To set a robot's turning axis to zero, a fitter pushes an 8 mm gauge pin down through the part that turns and into a fixed point on the base below it. We need the fixed point.

- On the base is a round machined face, 21.4 mm across, with a reamed 12 mm hole 20 mm deep at its centre.
- The turning part passes 79 mm above that face. Its own 8 mm hole is in line with the base's hole at zero.
- The two must never touch as the robot turns.
- The only load is the fitter's hand, but the position must last for the robot's life, 385 mm from the turning axis.
- Indoors, with dust and the odd knock. 400 a year, one to each robot.

Position matters here, and strength hardly does. Turning makes the spigot and the post on one axis, and the gauge hole is then reamed in the top. C45 holds a reamed hole well and stands knocks.

The spigot is 12.03 mm by 16 mm. It presses into the 12 mm hole and can't work loose, and it stops short of the hole's floor, so the shoulder seats on the machined face.

The post is 75 mm high, which leaves 4 mm under the turning part. Its 16 mm diameter puts 4 mm of steel round the 8 mm hole and stays inside the 21.4 mm face. The hole is 12 mm deep, enough to keep the gauge pin upright across the gap. At 385 mm radius, an error of 0.1 mm turns the zero by only 0.015°.

The model, in FreeCAD:

```python
"""Zero post."""

import FreeCAD as App
import Part
from FreeCAD import Vector

PEDESTAL_H = 590
TURRET_Z = PEDESTAL_H + 275     # underside of the turret
LEAD = 0.6                      # lead-in chamfers

ZERO_PIN_D, ZERO_DEPTH = 8, 12

STOP_Z = 196
ZERO_SPIGOT = 12
ZERO_POST_H = TURRET_Z - PEDESTAL_H - STOP_Z - 4

spigot_r = (ZERO_SPIGOT + 0.03) / 2
post_r = 16 / 2
pin_r = ZERO_PIN_D / 2
hole_z = ZERO_POST_H - (ZERO_DEPTH - 0.15)      # end of the reamed wall

# (r, z) outline of the post with its pin hole
points = [
    (0, -16),
    (spigot_r - LEAD, -16),
    (spigot_r, -16 + LEAD),
    (spigot_r, 0),
    (post_r - LEAD, 0),
    (post_r, LEAD),
    (post_r, ZERO_POST_H - LEAD),
    (post_r - LEAD, ZERO_POST_H),
    (pin_r, ZERO_POST_H),
    (pin_r, hole_z),
    (0, hole_z - 0.3 * ZERO_PIN_D),
    (0, -16),
]
profile = Part.Face(Part.makePolygon([Vector(r, 0, z) for r, z in points]))

result = profile.revolve(Vector(0, 0, 0), Vector(0, 0, 1), 360)
Part.show(result)
```
